- Hinges the rod of a nitrogen strut to a robot's turret.
- Datum: the hinge pin's axis, lengths toward the rod.
- Needle bearing for a 50 mm pin: 62 mm outside, 35 wide, a 5 mm seal on each side.
- Bracket bosses 72 mm across with faces 48 mm apart, on plates 96 mm apart.
- Rod: 49.95 mm in diameter. Its shoulder, chamfered to a face 47.95 mm across, seats at 74 mm, and its M36 x 2 end reaches 24 mm past that.
- Load: always compression, 49 kN in work and 67 kN at worst.
- Tilts through 22° as the arm moves.
- Open to dust, spatter and splashed coolant.
- Quantity: 400 a year.

This eye passes a pure push from a rod's shoulder to a pin, so metal matters between the two and little elsewhere. 42CrMo4 suits the 85 MPa where the shoulder bears. The shank is turned, bored and threaded from 95 mm bar, then the head is milled flat and bored for the bearing.

The head is 82 mm wide and 45 thick: bearing plus both seals, with 1.5 mm free at each boss. The 10 mm ring beyond the pin is outside the load path. The bearing's bore is 0.05 mm undersize for a press fit.

The shank is 64 mm across, 14 mm of wall round the thread. On that ring 67 kN makes about 30 MPa. The threaded hole is 32 mm deep with a relief at its end, so the 24 mm thread cannot bottom before the shoulder seats. It stops 11 mm short of the bearing's bore.

The part in CadQuery (millimetres):

```python
"""Rear eye."""

import cadquery as cq

PRESS = 0.05  # on the diameter of a bearing in its eye
LEAD_IN = 0.8

EYE_D = 82
EYE_WIDE = 45
PIN_BEARING = (62, 35)
THREAD_LONG = 24
ROD_THREAD = (36, 2)
ROD_SHOULDER = 74

REAR_NECK = 46
REAR_SHANK = 64


def eye_plate(top):
    r = EYE_D / 2
    return (
        cq.Workplane("YZ")
        .moveTo(r, top)
        .lineTo(r, 0)
        .threePointArc((0, -r), (-r, 0))
        .lineTo(-r, top)
        .close()
        .moveTo(0, 0)
        .circle((PIN_BEARING[0] - PRESS) / 2)
        .extrude(EYE_WIDE / 2, both=True)
        .edges("%CIRCLE")
        .edges(cq.selectors.RadiusNthSelector(0))
        .chamfer(LEAD_IN)
    )


def shank(bottom):
    """The round shank, with flats as wide as the eye below the neck."""
    side = 20
    flats = (
        cq.Workplane("XY", origin=(0, 0, bottom))
        .rarray(EYE_WIDE + side, 1, 2, 1)
        .rect(side, EYE_D)
        .extrude(REAR_NECK - bottom)
    )
    return (
        cq.Workplane("XY", origin=(0, 0, bottom))
        .circle(REAR_SHANK / 2)
        .extrude(ROD_SHOULDER - bottom)
        .faces(">Z")
        .chamfer(1)
        .cut(flats)
    )


def rod_bore():
    thread, floor = ROD_THREAD[0] / 2, ROD_SHOULDER - THREAD_LONG - 8
    return (
        cq.Workplane("XZ")
        .polyline([
            (0, floor),
            (thread - 1, floor),
            (thread - 1, floor + 2),
            (thread + 0.3, floor + 2),
            (thread + 0.3, floor + 7),
            (thread, floor + 7),
            (thread, ROD_SHOULDER),
            (0, ROD_SHOULDER),
        ])
        .close()
        .revolve(360, (0, 0, 0), (0, 1, 0))
    )


result = eye_plate(REAR_NECK - 2).union(shank(REAR_NECK - 2)).cut(rod_bore())
```
